Please design the hand-worked hook that keeps a lifter's pane upright. It shares a 14 mm shaft, with flats 10 mm apart that face forward and back, with a second hook on the other side. Measure from the shaft's centre, with "down" toward the glass and "forward" toward the crane's bail.

The hook catches a 16 mm round bar 80.5 mm straight down, and must snap over it by itself as the pane swings up. It opens forward; a stop elsewhere limits that to 14 degrees. The two hooks share 4.7 kN. A bought handle with an M8 stud goes on the lever, and a closing spring pulls on an M5 screw 30 mm down.

It runs in a gap from 32 to 44 mm off the mid-plane. From 30 to 86 mm down, a wall allows 53 mm forward, even with the hook open. A fitter pulls with up to 100 N. 150 a year, outdoors.

Hook and lever are one flat piece, so I laser-cut it from 8 mm S355 and zinc-plate it. That leaves clearance on both sides in the 12 mm gap.

The neck beside the bar is 23.6 mm wide. Half the load, 2.35 kN, acts 20 mm from the neck's middle: 64 MPa in bending plus 12 MPa in tension, if the neck were straight. It bends round the bar at an inside radius of only 8 mm, which raises the bending at the inside edge to about 110 MPa, and the total to 122 MPa. If one hook took everything it would reach about 245 MPa, still below the yield of 355 MPa.

The nose has a 50 degree ramp, so the bar pushes the hook open and it drops back behind. At 14 degrees the nose clears the bar by nearly 4 mm. The back is rounded to 28 mm radius, which keeps the open hook 51 mm forward, inside the wall.

The handle sits 170 mm out. At a friction of 0.15, freeing the fully loaded hooks would take over 300 N there, so a 100 N pull cannot let a pane of full weight swing. That force falls with the load: below about 1.3 kN on the hooks, as with a light pane, 100 N does free them and the pane swings. A label beside the handle must therefore tell the fitter to hold the pane before pulling.

The model, in build123d:

```python
"""Latch lever, about its shaft: x is forward, y is up, and the inner face, 32.5 mm off the mid-plane, is at z = 0."""

from math import atan2, cos, degrees, radians, sin, tan
from build123d import *

TILT_Z = 90
FOOT_ANGLE = 47
LATCH_AT = 110
LATCH_Z = TILT_Z + LATCH_AT * sin(radians(FOOT_ANGLE))
BAR_D = 16
HOOK_T = 8
HOOK_BOSS_R = 19
HOOK_DROP = LATCH_Z - TILT_Z
HOOK_NOSE, HOOK_BACK, HOOK_DEPTH, HOOK_PLAY, HOOK_LOBE = 10, 32, 20, 0.1, 32
HOOK_BACK_R = 28  # the back is rounded off, so that the open hook clears the wall in front of it
HOOK_LAND, HOOK_RAMP = 4, 50  # the nose's thickness; degrees, steep enough to latch dry
SHAFT_D = 14
SHAFT_FLATS = 10
KEY_PLAY = 0.3
HANDLE_AT, HANDLE_RISE, LEVER_ROOT_R, LEVER_TIP_R = 170, 15, 15, 10
PEG_DROP = 30


def polar(r, angle):
    return r * cos(radians(angle)), r * sin(radians(angle))


def near(sketch, *points):
    return [sketch.vertices().sort_by_distance(point)[0] for point in points]


def hook_outline():
    """Both hooks, about their shaft. The latch bar lies straight below it, and the ramp lets the hook snap over."""
    catch, throat = -HOOK_DROP - BAR_D / 2 - HOOK_PLAY, BAR_D / 2 + 4 * HOOK_PLAY
    tip, heel = catch - HOOK_DEPTH, (HOOK_DEPTH - HOOK_LAND) / tan(radians(HOOK_RAMP)) - HOOK_NOSE
    with BuildSketch() as hook:
        corners = [(HOOK_BACK, tip), (HOOK_BACK, -HOOK_DROP + HOOK_DEPTH), (HOOK_BOSS_R, HOOK_BOSS_R), (-HOOK_BOSS_R, HOOK_BOSS_R), (-HOOK_LOBE, -HOOK_BOSS_R / 2),
                   (-HOOK_LOBE, -HOOK_LOBE), (throat, -HOOK_DROP + HOOK_DEPTH), (throat, catch), (-HOOK_NOSE, catch), (-HOOK_NOSE, catch - HOOK_LAND), (heel, tip)]
        Polygon(*corners, align=None)
        for k, radius in ((0, HOOK_BACK_R), (1, 40), (2, 17), (3, 17), (4, 20), (5, 14), (6, 12), (7, BAR_D / 2), (9, 4)):
            fillet(near(hook, corners[k]), radius)
    return hook.sketch


def keyed_hole():
    with BuildSketch() as hole:
        Circle((SHAFT_D + KEY_PLAY) / 2)
        Rectangle(SHAFT_FLATS + KEY_PLAY, 2 * SHAFT_D, mode=Mode.INTERSECT)
    return hole.sketch


lean = degrees(atan2(HANDLE_RISE, HANDLE_AT))
root, tip, handle = Vector(polar(LEVER_ROOT_R, lean + 90)), Vector(polar(LEVER_TIP_R, lean + 90)), Vector(HANDLE_AT, HANDLE_RISE)
with BuildPart() as lever:
    with BuildSketch():
        add(hook_outline())
        Polygon(root, -root, handle - tip, handle + tip, align=None)
        with Locations(handle):
            Circle(LEVER_TIP_R)
            Circle(8 / 2, mode=Mode.SUBTRACT)  # M8
        with Locations((0, -PEG_DROP)):
            Circle(5 / 2, mode=Mode.SUBTRACT)  # M5
        add(keyed_hole(), mode=Mode.SUBTRACT)
    extrude(amount=HOOK_T, dir=(0, 0, 1))

result = lever.part
```
